This beam carries a heated sample line from a hinge on a cabinet to the patient. Positions run from its root face.

- Root: the hinge has a flat 40 x 40 mm face, two keys, 8 wide and 3 long, which reach 7 mm in from the top and bottom edges, and one M8 screw on the axis that enters 20 mm.
- A strap for the line hooks over the top and is held by one M8 screw from the left, at mid-height, 71 mm out. It must be adjustable along the beam.
- A yoke covers the left side from 487 to 537 mm and is held by two M6 screws at 498 and 524, also adjustable.
- Both rest on a 40 mm square outline.
- The outer end is closed by a 40 mm push-in cap with a 6.8 mm plug.
- Load: about 20 N m downward at the root.
- 30 a year.

Strap and yoke must both slide before they are clamped, and the hinge brings keys for a groove. A stock slotted profile, 40 x 40 mm in 6063-T6, answers all of this with no machining along its length: slot nuts take the side screws anywhere, and the keys enter the top and bottom slots to stop the beam from twisting.

It is sawn to 556 mm, so the yoke's leg bears on the full side with 19 mm to spare.

The profile's core hole is 6.8 mm, the tapping size for M8. Only the root end is tapped, 22 mm deep for the screw's 20 mm. The other end stays plain and takes the cap's plug.

The root screw is the most loaded point. With the lower edge of the face as pivot, 20 N m over 20 mm pulls it with 1,000 N, well below the preload of an M8 screw.

The part in CadQuery (millimetres):

```python
"""Boom."""

import cadquery as cq

PROFILE, PROFILE_R, CORE = 40, 4, 6.8
SLOT, LIP, SLOT_ROOM, SLOT_WALL, SLOT_DEPTH = 8.2, 4.5, 20, 7, 12.25
HALF = PROFILE / 2
CORE_THREAD = 22
BOOM_L = 556


def profile(length):
    """The slotted section, side by side round its middle."""
    floor, wall = HALF - SLOT_DEPTH, HALF - SLOT_WALL
    half = [(SLOT / 2, HALF), (SLOT / 2, HALF - LIP), (SLOT_ROOM / 2, HALF - LIP), (SLOT_ROOM / 2, wall), (SLOT_ROOM / 2 - wall + floor, floor)]
    slot = cq.Workplane("XY").polyline(half + [(-u, v) for u, v in reversed(half)]).close().extrude(length)
    body = cq.Workplane("XY").box(PROFILE, PROFILE, length, centered=(True, True, False)).edges("|Z").fillet(PROFILE_R)
    for i in range(4):
        body = body.cut(slot.rotate((0, 0, 0), (0, 0, 1), 90 * i))
    return body


def core_thread(d, depth):
    return cq.Workplane("XY").circle(d / 2).extrude(depth)


length = BOOM_L

part = profile(length).cut(cq.Workplane("XY").circle(CORE / 2).extrude(length))
part = part.cut(core_thread(8, CORE_THREAD))

result = part
```
